Three spring contacts need free space inside a connector that is then moulded over in PVC. Design the piece that gives them that space. Distances run back from the connector's face.

- Contacts at x ±7, z -2 and x 0, z +2, loaded from behind with their wires on. Each is 4 mm wide, from 6.5 to 25 mm, and reaches from 3.5 mm below its axis to 2.3 mm above. From 17 to 20.5 mm it is only a low neck, 2 mm high, with the crimp behind. Its leaves open by 0.2 mm each and must not be overbent.
- Each contact's floor starts at 14 mm and takes 17 N forward.
- A cap from above, 2.3 mm thick at 17.3 mm, shuts the pockets behind.
- Cores, 3.4 mm across, run from 27 mm to a jacket at 40 mm.
- Mould steel: bars of 2.4 x 4.6 mm enter from the front, and 1.4 mm pins from above, at 7.5 mm into the piece and at 18.5 mm into the cap. Two more, at x ±7 and 17.5 mm, bear on the piece from below.
- The nose outside is 23 x 15.8 mm, with 5 mm chamfers on its two upper corners; melt pressure is up to 15 MPa.
- 500,000 a year.

The piece must stay stiff while hot PVC presses on it, so it is glass-filled PBT, V0 grade. It is a sleeve from 4.8 to 40 mm, up to 21.1 x 13.7 mm, which leaves about 1 mm of PVC over it along the nose.

The pockets are 4.4 mm wide above the contacts' floors. The leaves can open freely, and the walls stop them at about 0.3 mm. That leaves 2.6 mm between poles and 1.15 mm outside, where the melt presses from one side only. A step at 14 mm stops each contact, and its neck lies in a close-fitting seat. Behind the seats, throats with 0.3 mm of room take the crimps, and a hood open below covers the cores.

Windows in the front wall fit the steel bars, which seat in the windows' lead-ins and seal them. A groove under the earth pocket thins what would be a heavy lump. The sleeve is drawn along the pins; one slide forms the cap's slot and the pin's socket.

The model, in FreeCAD:

```python
"""C13 insert."""

import math
import FreeCAD as App
import Part
from FreeCAD import Vector

POLE_PITCH, EARTH_OFFSET = 14, 4
POLES = {"Line": (POLE_PITCH / 2, -EARTH_OFFSET / 2), "Neutral": (-POLE_PITCH / 2, -EARTH_OFFSET / 2), "Earth": (0, EARTH_OFFSET / 2)}
NOSE = (23, 15.8, 5)
WINDOW = (2.4, 4.6)
DRAFT = 0.5
HOLD_D, HOLD_TOP = 1.4, (7.5, 18.5)
SOCKET_Z = 5.6  # the upper pins end in sockets of insert and cap
STRIP_T, BEND_R = 0.7, 0.7  # half-hard brass strip
CHANNEL_W = 2.6
CHANNEL_FLOOR = -2.8
NECK_TOP = -1.5  # the neck is the narrowest section: 4 mm2, for 15 A
CHANNEL_Y = 14
INSERT_Y, POCKET_Y, CHAMBER_Y, INSERT_END = 4.8, 6.4, 26.5, 40
INSERT_X, INSERT_LOW, INSERT_R, WALL = 10.55, -7, 2, 1.1
ROOF = (INSERT_X, 2.2), (5.2, 3.2), (3.2, 6.8)
POCKET_W, POCKET_TOP, POCKET_R, STEP_Z, PLAY = 4.4, 2.7, 0.4, -2.4, 0.08
WINDOW_LEAD, THROAT = 0.2, 0.3  # lead-ins, for the pins in front and for the contacts behind
KEEL_W, KEEL_Z, KEEL_R = 6, -2.8, 1.5  # groove under the earth pocket
CAP_T = 2.4
CAP_WEDGE = 1
CAP_LAP = 0.4
CAP_Y = HOLD_TOP[1] - CAP_T / 2  # under the rear holding pin, which clamps it down during the shot


def both_sides(*right):
    """The corners of a symmetric outline, from its right half."""
    return [*right, *[(-x, z) for x, z in reversed(right)]]


def rounded(corners, low_r=0, top_r=0):
    """A convex section as (x, z, radius), with its lowest and highest corners rounded."""
    low = min(z for x, z in corners)
    top = max(z for x, z in corners)
    return [(x, z, low_r if z == low else top_r if z == top else 0) for x, z in corners]


def outline(section, y, inset):
    """The start, middle and end of each corner of a section, moved inward by inset."""
    corners = []
    for i, (x, z, r) in enumerate(section):
        before, after = section[i - 1], section[(i + 1) % len(section)]
        point = Vector(x, y, z)
        back = (Vector(before[0], y, before[1]) - point).normalize()
        ahead = (Vector(after[0], y, after[1]) - point).normalize()
        inward = (back + ahead).normalize()
        half = back.getAngle(ahead) / 2
        radius = r - inset if r else 0
        tip = point + inward * (inset / math.sin(half))
        reach = radius / math.tan(half)
        corners.append((
            tip + back * reach,
            tip + inward * (radius / math.sin(half) - radius),
            tip + ahead * reach,
        ))
    return corners


def drafted(section, start, end, angle=DRAFT, inset=0):
    """A section extruded from one cross plane to another, narrowing as it goes."""
    narrowing = abs(end - start) * math.tan(math.radians(angle))
    near = outline(section, start, inset)
    far = outline(section, end, inset + narrowing)
    faces, near_edges, far_edges = [], [], []
    for i, (x, z, r) in enumerate(section):
        following = (i + 1) % len(section)
        if r:
            # a rounded corner is a piece of a cone
            first, middle, last = near[i]
            centre = Part.Circle(first, middle, last).Center
            turn = math.degrees((first - centre).getAngle(last - centre))
            faces.append(Part.makeLine(first, far[i][0]).revolve(centre, Vector(0, -1, 0), turn))
            near_edges.append(Part.Arc(*near[i]).toShape())
            far_edges.append(Part.Arc(*far[i]).toShape())
        a, b = near[i][2], near[following][0]
        c, d = far[following][0], far[i][2]
        faces.append(Part.Face(Part.makePolygon([a, b, c, d, a])))
        near_edges.append(Part.makeLine(a, b))
        far_edges.append(Part.makeLine(d, c))
    faces.append(Part.Face(Part.Wire(near_edges)))
    faces.append(Part.Face(Part.Wire(far_edges)))
    return Part.Solid(Part.Shell(faces))


def across(profile, reach):
    """A side profile of (y, z) points, extruded to both sides of the middle."""
    points = [Vector(-reach, y, z) for y, z in profile]
    return Part.Face(Part.makePolygon([*points, points[0]])).extrude(Vector(2 * reach, 0, 0))


def upright(width, low, top, low_r=0, top_r=0):
    """A rectangle between two heights."""
    return rounded(both_sides((width / 2, low), (width / 2, top)), low_r, top_r)


def trough(grow, top, top_r=POCKET_R):
    """The inside of the contact's channel, larger by grow, and closed at the height top."""
    return upright(CHANNEL_W + 2 * grow, CHANNEL_FLOOR - grow, top, BEND_R + grow, top_r)


CAP_END, LAND_Z = CAP_Y + CAP_T, NECK_TOP - EARTH_OFFSET / 2

# The outline is a wide body and a ridge that overlap; each is convex.
ROOF_SLOPE = (ROOF[1][1] - ROOF[0][1]) / (ROOF[0][0] - ROOF[1][0])
BODY = both_sides(
    (INSERT_X, INSERT_LOW),
    ROOF[0],
    (ROOF[2][0], ROOF[1][1] + (ROOF[1][0] - ROOF[2][0]) * ROOF_SLOPE),
)
RIDGE = both_sides((2 * ROOF[1][0] - ROOF[2][0], 2 * ROOF[1][1] - ROOF[2][1]), ROOF[2])


def envelope():
    body = drafted(rounded(BODY, INSERT_R), INSERT_END, INSERT_Y)
    ridge = drafted(rounded(RIDGE), INSERT_END, INSERT_Y)
    return body.fuse(ridge)


def hood():
    """The room for the cord's wires, open below."""
    low = INSERT_LOW + INSERT_R
    room = drafted(upright(NOSE[0], low - NOSE[1], low), INSERT_END, CHAMBER_Y)
    for corners in (BODY, RIDGE):
        room = room.fuse(drafted(rounded(corners), INSERT_END, CHAMBER_Y, inset=WALL))
    return room


def pocket():
    """One pole, from the rear: a throat, the seat of the neck, the pocket, and a step that stops the contact."""
    mouth = trough(STRIP_T + THROAT, POCKET_TOP + THROAT, POCKET_R + THROAT)
    # above, room for the contact to open
    upper = upright(POCKET_W, NECK_TOP, POCKET_TOP, top_r=POCKET_R)
    start = CAP_Y - PLAY

    # below, the outside of the contact's channel
    step_y = CHANNEL_Y - PLAY
    rise = math.tan(math.radians(DRAFT))
    step = across(
        [
            (INSERT_Y, -NOSE[1]),
            (step_y, -NOSE[1]),
            (step_y, STEP_Z + (start - step_y) * rise),
            (INSERT_Y, STEP_Z + (start - INSERT_Y) * rise),
        ],
        POCKET_W,
    )
    channel = drafted(trough(STRIP_T + PLAY, 0), start, POCKET_Y).cut(step)

    # the seats have no play; the core strips over so low a bead
    seat_end = CAP_END + THROAT
    seat = drafted(upper, start, seat_end, 0).fuse(drafted(trough(STRIP_T, 0), start, seat_end, 0))
    return (
        drafted(upper, start, POCKET_Y)
        .fuse(channel)
        .fuse(seat)
        .fuse(drafted(mouth, CAP_END + THROAT, CAP_END, 45))
        .fuse(drafted(mouth, CAP_END + THROAT, CHAMBER_Y + THROAT, -DRAFT))
    )


def window():
    """An opening in the insert's front wall; the load bars of the body's mould fill them and seat in their lead-ins."""
    width, height = WINDOW
    lead = upright(width + 2 * WINDOW_LEAD, -height / 2 - WINDOW_LEAD, height / 2 + WINDOW_LEAD)
    opening = Part.makeBox(width, POCKET_Y - INSERT_Y, height, Vector(-width / 2, INSERT_Y, -height / 2))
    return opening.fuse(drafted(lead, INSERT_Y, INSERT_Y + WINDOW_LEAD, 45))


def wedge():
    """The slot for the cap, down to the level of the contacts' necks."""
    foot = POCKET_W / 2 + CAP_LAP
    height = NOSE[0]
    lean = height * math.tan(math.radians(CAP_WEDGE))
    slab = across(
        [
            (CAP_Y + lean, -height),
            (CAP_END - lean, -height),
            (CAP_END + lean, height),
            (CAP_Y - lean, height),
        ],
        NOSE[0],
    )
    corners = both_sides((foot, LAND_Z + EARTH_OFFSET), (POLE_PITCH / 2 - foot, LAND_Z), (NOSE[0], LAND_Z), (NOSE[0], NOSE[0]))
    points = [Vector(x, INSERT_Y, z) for x, z in corners]
    land = Part.Face(Part.makePolygon([*points, points[0]])).extrude(Vector(0, INSERT_END, 0))
    return land.common(slab)


def socket():
    """The front holding pin, which enters the insert's roof."""
    return Part.makeCylinder(HOLD_D / 2, NOSE[0], Vector(0, HOLD_TOP[0], SOCKET_Z))


def make_insert():
    """Three pockets give the leaves room to flex, and stop them before they are overbent."""
    keel = upright(KEEL_W, KEEL_Z - NOSE[1], KEEL_Z, KEEL_R, KEEL_R)
    body = (
        envelope()
        .cut(drafted(keel, INSERT_Y, CHAMBER_Y - WALL))
        .cut(hood())
    )
    opening = pocket().fuse(window())
    for x, z in POLES.values():
        body = body.cut(opening.translated(Vector(x, 0, z)))
    return body.cut(wedge()).cut(socket()).removeSplitter()


result = make_insert()
Part.show(result)
```
